An upright board parts a wardrobe into a shelf bay (left) and a hanging bay (right). Heights are above the wardrobe's floor, depths forward from the back panels.

- The top's underside is at 1,557 mm; the doors' backs are at depth 541.5.
- 8 mm dowels stand out 20 mm: from the floor at depths 101 and 341, from the top at 133 and 341. 4 mm screws enter both ends 24 mm at depths 37 and 373.
- Shelves reach depth 397. Their supports have 5 mm pins, 8 mm long, at depths 39 and 360: left at heights 412.5, 802.5 and 1,192.5, right at 1,337.5.
- A rail holder on the right has 3.5 mm screws at depth 254, heights 1,249 and 1,274.
- Two back panels meet behind it, clamped by eight 4 mm screws, 174.8 mm apart from height 166.8.
- Loads: 38 N a pin, 100 N on the holder.
- Yearly need: 2,000.

Floor and top fix the height at 1,557 mm. The depth is my choice: 410 mm, which covers the shelves' ends with 13 mm to spare. Going on to the doors would only use more timber.

Edge-glued pine 16 mm thick is enough. The pin holes are 10 mm deep and leave 6 mm, and left and right holes lie at different heights, so they never meet. The holder's pilots are 13 mm deep and leave 3 mm.

The rear edge is also the seam of the backs. Its eight pilots, 2.6 by 26 mm, run along the middle of the edge, so each screw can hold both panels.

The dowel spacing differs between the ends, 240 mm below and 208 mm above, so the board cannot be built in upside down. The long edges are eased to 1.5 mm, as hands and clothes brush past them.

The part in CadQuery (millimetres):

```python
"""Divider. Origin: middle of the lower end's rear edge.

Constants in _Z are heights above the ground, which lies 127 mm below the wardrobe's floor; only HOLDER_SCREW_Z counts
from RAIL_Z. Those in _Y run backward from the front edges of the wardrobe's sides, 539 mm in front of the back panels.
"""

import cadquery as cq

DEPTH = 560
T = 16  # edge-glued pine boards
EASE = 1.5  # radius on their long edges
TRIM_T = 18  # crowns and plinths
BACK_T = 3
CASE_D = DEPTH - TRIM_T - BACK_T
FLOOR_Z = 127  # upper face
TOP_Z = 1700  # upper face
JOINT_Z = (FLOOR_Z - T / 2, TOP_Z - T / 2)
DIVIDER_D = 410
SHELF_D, SHELF_Y = 395, 142
LEFT, RIGHT = -1, 1
SHELF_Z = {LEFT: (560, 950, 1340), RIGHT: (1485,)}  # upper faces of the linen shelves and the hat shelf
RAIL_Y = 285
RAIL_Z = 1380
HINGE_PILOT = (2.3, 13)
DIVIDER_PILOT = (2.6, 26)
DOWEL_D, DOWEL_L, DOWEL_IN = 8, 30, 10  # DOWEL_IN goes into a board's face, the rest into an edge
GLUE_ROOM = 0.1  # on a dowel's hole
EDGE_HOLE = (DOWEL_D + GLUE_ROOM, DOWEL_L - DOWEL_IN + 1)
DIVIDER_SCREW_Y = (166, 502)
LOWER_DOWEL_Y, UPPER_DOWEL_Y = (198, 438), (198, 406)  # uneven, so that the divider fits one way only
BACK_ROWS = 10
BACK_Z = [JOINT_Z[0] + k * (JOINT_Z[1] - JOINT_Z[0]) / (BACK_ROWS - 1) for k in range(BACK_ROWS)]
SEAM_Z = BACK_Z[1:-1]
PIN_D, PIN_IN, PIN_INSET = 5, 8, 37  # standard 5 mm shelf support
PIN_DROP = T + 4.5  # from a shelf's upper face to the pins' axes
PIN_Y = (SHELF_Y + PIN_INSET, SHELF_Y + SHELF_D - PIN_INSET)
HOLDER_SCREW_Z = (-4, 21)

height = TOP_Z - T - FLOOR_Z
divider = (
    cq.Workplane("XY", origin=(0, -DIVIDER_D, 0))
    .box(T, DIVIDER_D, height, centered=(True, False, False))
    .edges("|Z")
    .fillet(EASE)
    # lower end
    .copyWorkplane(cq.Workplane("YX", origin=(0, -CASE_D, 0)))
    .pushPoints([(y, 0) for y in LOWER_DOWEL_Y])
    .hole(*EDGE_HOLE)
    .pushPoints([(y, 0) for y in DIVIDER_SCREW_Y])
    .hole(*DIVIDER_PILOT)
    # upper end
    .copyWorkplane(cq.Workplane("XY", origin=(0, -CASE_D, height)))
    .pushPoints([(0, y) for y in UPPER_DOWEL_Y])
    .hole(*EDGE_HOLE)
    .pushPoints([(0, y) for y in DIVIDER_SCREW_Y])
    .hole(*DIVIDER_PILOT)
    # rear edge
    .copyWorkplane(cq.Workplane("ZX", origin=(0, 0, -FLOOR_Z)))
    .pushPoints([(z, 0) for z in SEAM_Z])
    .hole(*DIVIDER_PILOT)
    # left face
    .copyWorkplane(cq.Workplane("ZY", origin=(-T / 2, -CASE_D, -FLOOR_Z)))
    .pushPoints([(z - PIN_DROP, y) for y in PIN_Y for z in SHELF_Z[LEFT]])
    .hole(PIN_D, PIN_IN + 2)
    # right face
    .copyWorkplane(cq.Workplane("YZ", origin=(T / 2, -CASE_D, -FLOOR_Z)))
    .pushPoints([(y, z - PIN_DROP) for y in PIN_Y for z in SHELF_Z[RIGHT]])
    .hole(PIN_D, PIN_IN + 2)
    .pushPoints([(RAIL_Y, RAIL_Z + dz) for dz in HOLDER_SCREW_Z])
    .hole(*HINGE_PILOT)
)

result = divider
```
